This piece joins a drone's folding arm and its leg to the frame. Datum: centre of the hinge face, x outward, z up.

- Frame stub: 34 mm diameter, ending at x = -4, with an 8.2 mm hole underneath at x = -53. A separate cap clamps it from above; split at z = 0, M3 screws at x = -62 and -20, y = ±23.5.
- Arm: 5 mm pin at x = 7, z = -19, knuckles out to y = ±14. The hinge is rolled 7° about x. The arm folds down 75°, may be dropped, and must stay folded; a 0.7 mm bead on its heel then lies near x = -3, z = -46.
- Leg: 31 x 23 mm at z = -42, centred on x = -28, tapering 0.6° a side upward. Its two 14 mm clips catch at z = -33.
- Cable: 6.5 mm, along x.

Loads: 590 N across the pin, 40 N pulling the leg down, 190 N on landing. Outdoors, in spray. 6,000 a year.

Stub, pin, leg and fold stop meet here in one shape, and 6,000 a year pays for a mould with slides. Glass-filled nylon, PA6-GF30, carries the load: each ear is 4.2 mm thick, so the pin presses with 295 / (4.2 x 5) = 14 MPa.

The lower half-sleeve has a 3 mm wall, and an 8 mm peg sets it on the stub. Four lugs take the threaded inserts. Both ears are reamed in line after moulding.

The leg's seat tapers by 0.6° and touches on six ribs, which are easier to bring to size than full walls. Windows of 15 x 7 mm catch the clips.

Two 4 mm ribs tie the flange to the leg's seat. A dropped arm lands on them, about 22 mm from the pin. This doesn't spare the ears: the arm's weight is mostly in its motor, some 300 mm from the pin, so the pin pulls on them with about (300 - 22) / 300 = 93% of the force on the ribs. How great that force is has not been worked out, so arms must be dropped on moulded roots, and the ears checked for cracks, before the part is released. A spring finger 8.5 mm wide at its root reaches down beside the folded heel and clicks over the bead.

The model, in FreeCAD:

```python
"""Hinge root."""

import FreeCAD as App
import Part
from FreeCAD import Vector
from math import cos, radians, tan

ARM_Z = 366  # height of the arms' axes
HINGE_R = 236  # where root and socket meet
FOOT_R = 233
FOLD = 75  # folded, the motor guards hang 8 mm over the ground
HINGE_ROLL = 7  # lets a folded nozzle pass beside its leg
DRAFT = 1
RIB_DRAFT = 0.6
CLAMP_GAP = 0.2  # the screws close it, and then clamp through solid lugs
STUB_D = 34
ROOT_L, ROOT_D = 71, 40
FLANGE_T = 4
ROOT_FLANGE = 5
FLANGE_FOOT = -29
WIRE_WAY, WAY_FLARE = 24, 1.2
ROOT_SCREWS, ROOT_SCREW_Y, ROOT_LUG = (-62, -20), 23.5, 8
ROOT_PEG_D, ROOT_PEG_X = 8, -53
PIN_X, PIN_Z, PIN_D = 7, -19, 5
KNUCKLE_Y, EAR_T, EAR_PLAY = 14, 4.2, 0.2
KEEL_R, HEEL_FROM, HEEL_X, HEEL_Z = 6.8, 28, 40, -38
CATCH_Y = KNUCKLE_Y + 0.25
CATCH_Z = HEEL_Z + 3.2
CATCH_FROM, CATCH_TIP, CATCH_FACE, CATCH_W = -24.5, -47, 18.8, 8.5
STOP_YS, STOP_W, STOP_X = (-7.5, 15), 4, (-13, -1.5)  # the root's ribs on which the folded knuckles land
LEG_H, LEG_LEAN = 324, 25
LEG_TOP = (31, 23)
LEG_TOP_WALL = 4
CLIP_W = 14
CLIP_Z = 333
WINDOW_Z, WINDOW_H = CLIP_Z - ARM_Z - 0.25, 7
LEG_PLAY, LEG_GRIP, LEG_SOCKET_WALL = 0.2, 0.04, 3.2  # the socket's ribs cross the play and grip
ORIGIN = Vector(0, 0, 0)
UP = Vector(0, 0, 1)
DOWN = Vector(0, 0, -1)
OUT = Vector(1, 0, 0)
IN = Vector(-1, 0, 0)
LEFT = Vector(0, 1, 0)
SIDES = (1, -1)


def slope(angle):
    return tan(radians(angle))


def centred(w, h, x=0, y=0):
    return (x - w / 2, x + w / 2, y - h / 2, y + h / 2)


def rectangle(x0, x1, y0, y1, z):
    return Part.makePolygon([Vector(x0, y0, z), Vector(x1, y0, z), Vector(x1, y1, z), Vector(x0, y1, z), Vector(x0, y0, z)])


def block(bounds, z, depth, draft):
    """A rectangle extruded up or down from z; it narrows by its draft."""
    x0, x1, y0, y1 = bounds
    inset = abs(depth) * slope(draft)
    return Part.makeLoft([rectangle(x0, x1, y0, y1, z),
                          rectangle(x0 + inset, x1 - inset, y0 + inset, y1 - inset, z + depth)], True, True)


def rounded(w, h, r, x, z):
    """A rectangle with corners of radius r."""
    a, b = w / 2 - r, h / 2 - r
    corners = [(x + a, b, 0), (x - a, b, 90), (x - a, -b, 180), (x + a, -b, 270)]
    arcs = [Part.makeCircle(r, Vector(cx, cy, z), UP, start, start + 90) for cx, cy, start in corners]
    edges = []
    for i, arc in enumerate(arcs):
        last = arcs[i - 1]
        edges += [Part.makeLine(last.valueAt(last.LastParameter), arc.valueAt(arc.FirstParameter)), arc]
    return Part.Wire(edges)


def side_slab(points, half):
    """An outline of (x, z) points, extruded to both sides of the XZ plane."""
    corners = [Vector(x, -half, z) for x, z in points]
    return Part.Face(Part.makePolygon(corners + corners[:1])).extrude(Vector(0, 2 * half, 0))


def end_slab(points, depth):
    """An outline of (y, z) points, extruded along x from the YZ plane."""
    corners = [Vector(0, y, z) for y, z in points]
    return Part.Face(Part.makePolygon(corners + corners[:1])).extrude(Vector(depth, 0, 0))


LEG_X = FOOT_R - LEG_LEAN - HINGE_R
EAR_Y = KNUCKLE_Y + EAR_PLAY + EAR_T


def clamp_lug(x, side, z, height, d, inner):
    """A lug for a screw of a split clamp, tied in to the pipe."""
    y = side * ROOT_SCREW_Y
    sections = []
    for down in (0, height):
        inset = down * slope(DRAFT)
        r, end, level = d / 2 - inset, side * (inner + inset), z - down
        arc = Part.Arc(Vector(x - r, y, level), Vector(x, y + side * r, level), Vector(x + r, y, level)).toShape()
        sides = Part.makePolygon([Vector(x + r, y, level), Vector(x + r, end, level), Vector(x - r, end, level), Vector(x - r, y, level)])
        sections.append(Part.Wire([arc] + sides.Edges))
    return Part.makeLoft(sections, True, True)


def stub_seat():
    """The room for the stub, whose end bears on the lips of root and cap."""
    stub = Part.makeCylinder(STUB_D / 2, ROOT_L + 40, Vector(-ROOT_L - 40, 0, 0), OUT)
    return stub.common(side_slab([(-ROOT_L - 40, -18), (-FLANGE_T, -18), (0.25 - FLANGE_T, 0), (-FLANGE_T, 18), (-ROOT_L - 40, 18)], 18))


def wire_way(d, way):
    """Through a hinge's flange, flared where the leads bend over it."""
    flare_r, flare_l = d / 2 + WAY_FLARE, 2.5 * WAY_FLARE
    return [Part.makeCone(d / 2, d / 2 - FLANGE_T * slope(DRAFT), FLANGE_T, ORIGIN, way),
            Part.makeCone(flare_r, flare_r - flare_l * slope(35), flare_l, ORIGIN, way)]


def folded(x, z, angle=FOLD):
    """Where a point of the socket lies with the arm folded."""
    p = App.Rotation(LEFT, angle).multVec(Vector(x - PIN_X, 0, z - PIN_Z))
    return (PIN_X + p.x, PIN_Z + p.z)


def make_keel():
    """Behind the knuckle runs the edge that lies on the root's flange when the arm is folded."""
    stop = [folded(x, z, -FOLD) for x, z in ((PIN_X - KEEL_R, PIN_Z), (0, PIN_Z - 3), (0, FLANGE_FOOT - 3))]
    start, middle = (PIN_X - KEEL_R, PIN_Z), folded(PIN_X - KEEL_R, PIN_Z, -FOLD / 2)
    arc = Part.Arc(*[Vector(x, -EAR_Y, z) for x, z in (start, middle, stop[0])]).toShape()
    points = [*stop, (HEEL_FROM, HEEL_Z), (HEEL_X, HEEL_Z + 0.7), (HEEL_X + 2, HEEL_Z + 3), (HEEL_X - 2, HEEL_Z + 6),
              (HEEL_FROM + 2, HEEL_Z + 8), (HEEL_FROM + 2, -21), (55, -19), (55, -5), (0, -5), (0, PIN_Z), start]
    lines = Part.makePolygon([Vector(x, -EAR_Y, z) for x, z in points])
    return Part.Face(Part.Wire([arc] + lines.Edges)).extrude(Vector(0, 2 * EAR_Y, 0))


def make_hinge_root():
    split_z, mouth = -CLAMP_GAP / 2, LEG_H - ARM_Z
    w, t = (size + 2 * LEG_PLAY for size in LEG_TOP)
    deep = -8 - mouth

    lean = slope(RIB_DRAFT)
    sleeve = Part.makeCylinder(ROOT_D / 2, ROOT_L - 1, Vector(-ROOT_L, 0, 0), OUT)
    sleeve = sleeve.common(side_slab([(-ROOT_L - split_z * lean, split_z), (-ROOT_L + ROOT_D * lean, -ROOT_D), (0, -ROOT_D), (0, split_z)], ROOT_D))

    y = -EAR_Y - 1
    arc = Part.Arc(Vector(PIN_X, y, PIN_Z - 6.5), Vector(PIN_X + 6.5, y, PIN_Z), Vector(PIN_X, y, PIN_Z + 6.5)).toShape()
    lines = Part.makePolygon([Vector(PIN_X, y, PIN_Z + 6.5), Vector(0, y, PIN_Z + 6.6), Vector(0, y, PIN_Z - 6.6), Vector(PIN_X, y, PIN_Z - 6.5)])
    ear_profile = Part.Face(Part.Wire([arc] + lines.Edges)).extrude(Vector(0, -2 * y, 0))
    pin = Part.makeCylinder(PIN_D / 2, 2 * EAR_Y, Vector(PIN_X, -EAR_Y, PIN_Z), LEFT)
    ears = []
    for s in SIDES:
        ear = block(centred(EAR_T, 13.4, s * (EAR_Y - EAR_T / 2), PIN_Z), 0, 2 * PIN_X, RIB_DRAFT)
        ear = ear.rotated(ORIGIN, Vector(1, 1, 1), 120)  # x, y, z become y, z, x
        ears.append(ear.common(ear_profile).cut(pin).rotated(ORIGIN, OUT, HINGE_ROLL))

    heel_box = [(0, HEEL_Z - 10), (HEEL_X, HEEL_Z - 10), (HEEL_X, CATCH_Z), (0, CATCH_Z)]
    heel_room = side_slab([folded(x, z) for x, z in heel_box], 40)
    catch_tip = CATCH_Y / cos(radians(HINGE_ROLL)) - CATCH_TIP * slope(HINGE_ROLL)
    # a tapered spring finger down one side of the flange
    catch = end_slab([(CATCH_FACE - 0.3, split_z), (CATCH_FACE, CATCH_FROM), (catch_tip, CATCH_TIP), (22, CATCH_TIP), (22.6, split_z)], -CATCH_W)
    catch = catch.common(side_slab([(0, CATCH_TIP - 1), (0, split_z), (-CATCH_W, split_z), (0.5 - CATCH_W, CATCH_TIP - 1)], 30))
    catch = catch.cut(heel_room.rotated(ORIGIN, OUT, HINGE_ROLL))

    flange = end_slab([(-23.4, split_z), (-22.5, FLANGE_FOOT + 2), (-20, FLANGE_FOOT), (CATCH_FACE - 1.8, FLANGE_FOOT),
                       (CATCH_FACE - 1.5, CATCH_FROM), (20, CATCH_FROM), (20, split_z)], -ROOT_FLANGE)
    flange = flange.common(side_slab([(0, FLANGE_FOOT), (0, split_z), (-ROOT_FLANGE, split_z), (0.3 - ROOT_FLANGE, FLANGE_FOOT)], 30))

    # they tie the flange to the leg's socket, and stop the folded arm far from its pin
    keel = make_keel().rotated(Vector(PIN_X, 0, PIN_Z), LEFT, FOLD).rotated(ORIGIN, OUT, HINGE_ROLL)
    stop_ribs = [block((*STOP_X, y - STOP_W / 2, y + STOP_W / 2), mouth, deep, -RIB_DRAFT).cut(keel) for y in STOP_YS]

    socket_w, socket_t = w + 2 * LEG_SOCKET_WALL, t + 2 * LEG_SOCKET_WALL
    grow = deep * slope(RIB_DRAFT)
    root = Part.makeLoft([rounded(socket_w, socket_t, 3, LEG_X, mouth),
                          rounded(socket_w + 2 * grow, socket_t + 2 * grow, 3 + grow, LEG_X, mouth + deep)], True, True)
    root = root.fuse(stop_ribs).removeSplitter()
    root = root.cut(block(centred(w, t, LEG_X), mouth, deep, RIB_DRAFT))
    ribs = [centred(w + 1, 6, LEG_X)]
    ribs += [centred(2.2, t + 1, LEG_X + s * (LEG_TOP[0] / 2 - LEG_TOP_WALL + 1.2)) for s in SIDES]
    root = root.fuse([block(rib, mouth, deep, -RIB_DRAFT) for rib in ribs]).removeSplitter()
    leg = centred(LEG_TOP[0] - 2 * LEG_GRIP, LEG_TOP[1] - 2 * LEG_GRIP, LEG_X)
    root = root.cut(block(leg, mouth, deep, RIB_DRAFT))  # six ribs are left, a taper seat for the leg
    root = root.fuse(block((LEG_X + w / 2 + 1, -2, -1.3, 1.3), -12, -15, RIB_DRAFT))
    root = root.fuse(sleeve).removeSplitter()
    lugs = [clamp_lug(x, s, split_z, ROOT_LUG, 8.4, STUB_D / 2 - 2) for x in ROOT_SCREWS for s in SIDES]
    root = root.fuse(lugs).removeSplitter()
    root = root.fuse([flange, catch]).removeSplitter()
    root = root.cut(stub_seat())
    root = root.fuse(Part.makeCylinder(ROOT_PEG_D / 2, 3, Vector(ROOT_PEG_X, 0, -STUB_D / 2 - 0.5), UP))
    for way in wire_way(WIRE_WAY, IN):
        root = root.cut(way)
    root = root.fuse(ears).removeSplitter()
    for x in ROOT_SCREWS:
        for s in SIDES:
            root = root.cut(Part.makeCylinder(2, ROOT_LUG, Vector(x, s * ROOT_SCREW_Y, split_z), DOWN))
    # windows for the leg's clips
    half = t / 2 + LEG_SOCKET_WALL + 1
    root = root.cut(Part.makeBox(CLIP_W + 1, 2 * half, WINDOW_H, Vector(LEG_X - (CLIP_W + 1) / 2, -half, WINDOW_Z)))
    return root.removeSplitter()


result = make_hinge_root()
Part.show(result)
```
